An oil tank is folded from one sheet into floor, front and back, and this panel closes its left end. The space to fill is 374 mm wide and 262 mm high up to the underside of the lid, with 4 mm inside radii at the floor. Measured from the middle of the panel's lower edge, a 38 mm round suction boss passes through 140 mm towards the front and 64 mm up; it carries a strainer inside and a hose outside. The tank is vented, so pressure is only the oil's own head, 0.03 bar at most. It must be oil-tight. Forty a year.

Tight welds matter more than strength. As a flat panel supported at its edges, it sees only about 0.47 × 0.003 MPa × 262² / 3² = 11 MPa from the oil.

I use 3 mm S235, laser-cut to 374 × 262 mm. That is thick enough for a continuous oil-tight MIG seam and for the boss, which brings the hose's pull into the panel. The two lower corners have a 4 mm radius, so the plate follows the folded floor and leaves no gap to fill; the upper corners stay square under the lid.

The boss's hole is 38.2 mm, 0.1 mm clear all round, which centres the boss while it is welded. The outside is painted after the tank is welded.

The model, in FreeCAD:

```python
"""Tank left end."""

import FreeCAD as App
import Part
from FreeCAD import Vector

TOP_Z = 668  # top of the tank frame
TANK_H = 268
TANK_T = 3
TANK_BEND = 4
TANK_Y, TANK_L = 200, 380
BOSS_D = 38
SUCTION = (250, 735)
TANK_WALL_H = TANK_H - TANK_T
holes = [SUCTION]

width = TANK_L - 2 * TANK_T
end = Part.makeBox(width, TANK_WALL_H - TANK_T, TANK_T, Vector(-width / 2, 0, 0))

# upright edges of the two lower corners
corners = [
    e for e in end.Edges
    if abs(e.CenterOfMass.y) < 1e-6 and abs(e.CenterOfMass.z - TANK_T / 2) < 1e-6
]
end = end.makeFillet(TANK_BEND, corners)

for y, z in holes:
    center = Vector(y - TANK_Y - TANK_L / 2, z - TOP_Z - TANK_T, -1)
    end = end.cut(Part.makeCylinder(BOSS_D / 2 + 0.1, TANK_T + 2, center))

result = end
Part.show(result)
```
